The fork of a gantry robot hangs from a slewing ring, and this is its crosspiece. Take the swivel axis as datum, x toward the legs.

The legs are plates 330 mm wide, welded on with their inner faces at x ±365. Two ribs, 15 mm thick, are welded below at y ±145. On top sits a welded seat ring, 450 mm outside and 376 mm inside. Through it and your part pass twelve M12 on a 415 mm circle, the first on the x axis, and two 10 mm dowels on the same circle at 15° and 195°.

Two cables and a hose, 12 mm at most, come down the middle. Underneath hang a valve, M5 at (290, ±35), and a junction box, M5 at (−110, ±65).

Each leg pulls down with 1.7 kN. Gripping the work pushes the legs apart with 2.7 kN, 645 mm below, and a stop adds 0.6 kN there. Annual need: 20.

The legs want a bar and the ring wants a disc, so the outline is both: a 730 x 330 mm rectangle joined with a 450 mm circle. Without the circle the M12 holes on the y axis, 207.5 mm out, would miss the 330 mm wide bar.

It is laser-cut from 20 mm S235. At the bolt circle the bending is 3.3 x 0.645 − 1.7 x 0.16 = 1.86 kN m. Even without help from the ribs, that is about 88 MPa across the section with a bolt hole.

Ring, legs and ribs are welded on first, and the holes are drilled, tapped and reamed afterwards. Welding would pull them out of place, and the dowels set how the fork lines up with the swivel axis.

The M12 holes are 13.5 mm, because the dowels do the locating. A 90 mm port in the middle passes the cables and hose through a grommet.

CAD program (FreeCAD, mm):

```python
"""Fork top."""

import math
import FreeCAD as App
import Part
from FreeCAD import Vector

BOX_BOLTS = 130
SLEW_HUB = 450
SLEW_OUTER_CIRCLE = 415
SLEW_BOLTS = 12
SLEW_PIN = 10
SLEW_PIN_ANGLE = 15
FORK_T = 20
FORK_SPAN = 730
FORK_W = 330
FORK_PORT = 90
VALVE_X = 290
VALVE_BOLTS = 70
FORK_BOX_X = -110
CLEAR = {4: 4.5, 5: 5.5, 6: 6.6, 8: 9, 10: 11, 12: 13.5, 16: 17.5, 20: 24}


def ring(circle, count, start=0):
    turns = [math.radians(start + 360 * k / count) for k in range(count)]
    return [(circle / 2 * math.cos(t), circle / 2 * math.sin(t)) for t in turns]


def row_of(count, pitch):
    return [(k - (count - 1) / 2) * pitch for k in range(count)]


def holes(d, points):
    """Cutters for round holes through the plate."""
    return [Part.makeCylinder(d / 2, FORK_T + 2, Vector(x, y, -1)) for x, y in points]


OUTER_DOWELS = ring(SLEW_OUTER_CIRCLE, 2, SLEW_PIN_ANGLE)

plate = Part.makeBox(FORK_SPAN, FORK_W, FORK_T, Vector(-FORK_SPAN / 2, -FORK_W / 2, 0))
plate = plate.fuse(Part.makeCylinder(SLEW_HUB / 2, FORK_T)).removeSplitter()

cutters = holes(FORK_PORT, [(0, 0)])
cutters += holes(CLEAR[12], ring(SLEW_OUTER_CIRCLE, SLEW_BOLTS))
cutters += holes(SLEW_PIN, OUTER_DOWELS)
cutters += holes(5, [(VALVE_X, y) for y in row_of(2, VALVE_BOLTS)] + [(FORK_BOX_X, y) for y in row_of(2, BOX_BOLTS)])

result = plate.cut(cutters)
Part.show(result)
```
